The cast base of a floor-mounted robot has a round opening of 380 mm in its underside, through which fitters reach the column drive, and 150 covers a year are needed to keep dirt away from the cables inside. Round the opening, in a flat face 10 mm above the shop floor, lie six M6 threads 11 mm deep, evenly spaced on a 398 mm circle; the space below that face is free out to a radius of 245 mm, and button-head screws 3.3 mm high are used. The cover carries only its own weight, gets damp and oily, and comes off only when the robot is lifted from its place.

This is a lid with no load, so a flat disc will do. I cut it by laser from 3 mm DC01 sheet and paint it against damp. No tool is needed, and the holes come in the same cut.

Height is the one tight limit. The sheet and the screw heads take 3 + 3.3 = 6.3 mm of the 10 mm, which leaves 3.7 mm for an uneven floor.

The disc is 416 mm across, so it overlaps the opening by 18 mm all round. That puts the screw circle in the middle of the overlap, with 5.7 mm of metal between each 6.6 mm hole and the rim. The holes give each M6 screw 0.6 mm of play, enough to fit the cover from below without forcing it. It weighs about 3.2 kg, so one person can hold it up while starting the screws.

CAD program (FreeCAD, mm):

```python
"""Bottom cover."""

import math
import FreeCAD as App
import Part
from FreeCAD import Vector

Z = Vector(0, 0, 1)


def polar(radius, angle, about=(0, 0)):
    return about[0] + radius * math.cos(math.radians(angle)), about[1] + radius * math.sin(math.radians(angle))


def ring(count, circle, start=0, about=(0, 0)):
    return [polar(circle / 2, start + 360 * k / count, about) for k in range(count)]


clear_of = {3: 3.4, 4: 4.5, 5: 5.5, 6: 6.6, 8: 9, 10: 11, 12: 13.5, 16: 17.5, 20: 22}
bottom_cover_d, bottom_cover_t, bottom_cover_spots = 416, 3, ring(6, 398, 30)

cover = Part.makeCylinder(bottom_cover_d / 2, bottom_cover_t, Vector(0, 0, 0), Z)
cover = cover.cut([Part.makeCylinder(clear_of[6] / 2, bottom_cover_t, Vector(x, y, 0), Z)
                   for x, y in bottom_cover_spots])

result = cover
Part.show(result)
```
